- Connects the outrigger of a hanging side dryer to the end plate of a car wash bridge, so that the dryer can be taken off.
- Outrigger: square steel tube, 120.65 mm, welded on square. Datum: the middle of its lower side.
- End plate: 9.53 mm steel with four 13.5 mm holes for M12, at 86 mm left and right, 12 and 112 mm up.
- Load: about 500 N m that pulls the top away from the end plate, and about 120 N m of twist about the tube's axis.
- The welded hanger is dipped in molten zinc, so the tube must not be a closed vessel. The hanger's web, which closes the tube's far end, has two 14 mm holes there, in opposite corners of the tube.
- Outdoor wet service with detergents.
- 400 a year.

The bolts lie outside the tube, so the foot works as a plate bent between tube wall and bolt. Prying about the lower edge, each upper bolt carries about 2.0 kN. Over the 25.7 mm to the tube that makes 51 N m; on a strip 51 mm wide and 9.53 mm thick the stress is 66 MPa. S235 plate takes that easily and welds well to the tube.

The outline is 212 × 144 mm with 10 mm corners. It leaves 20 mm from each bolt to the side edge, and 10 mm below and 13 mm above the tube for the weld. Bolt heads and a socket fit beside the tube.

A 40 mm hole in the middle opens the tube's end to the zinc bath. By itself it would trap air above it and zinc below it; the corner holes at the far end let them out. All of it is one laser-cut blank, without folding or machining.

The model, in build123d:

```python
"""Hanger foot."""

from build123d import *

T_PLATE = 9.53
TUBE = 120.65
HANGER_BOLTS = [(y, z) for y in (-86, 86) for z in (12, 112)]
X, Y, Z = Vector(1, 0, 0), Vector(0, 1, 0), Vector(0, 0, 1)
CUT = Mode.SUBTRACT


def at(origin, z=Z, x=None):
    """A place with its own z, and its own x where that matters."""
    return Plane(origin, x_dir=x or (Y if abs(Vector(z).X) > 0.99 else X - Vector(z) * Vector(z).X), z_dir=z).location


def outline(corners, plane=Plane.XY):
    """A polygon; a third number rounds its corner."""
    with BuildSketch(plane) as sketch:
        with BuildLine():
            Polyline([c[:2] for c in corners], close=True)
        make_face()
        for corner in corners:
            if len(corner) > 2:
                fillet(sketch.vertices().sort_by_distance((*corner[:2], 0))[0], corner[2])
    return sketch.sketch


def oblong(a0, a1, b0, b1, radius=None):
    """The corners of a rectangle."""
    return [(a, b, radius) if radius else (a, b) for a, b in ((a0, b0), (a1, b0), (a1, b1), (a0, b1))]


def prism(corners, plane, amount, mode=Mode.ADD):
    extrude(outline(corners, plane), amount, dir=plane.z_dir, mode=mode)


def holes(diameter, starts, way, depth):
    with Locations([at(p, way) for p in starts]):
        Cylinder(diameter / 2, depth, align=(Align.CENTER, Align.CENTER, Align.MIN), mode=CUT)


with BuildPart() as foot:
    prism(oblong(-106, 106, -10, 134, 10), Plane.YZ, T_PLATE)
    holes(13.5, [(0, y, z) for y, z in HANGER_BOLTS], X, T_PLATE)
    holes(40, [(0, 0, TUBE / 2)], X, T_PLATE)

result = foot.part
```
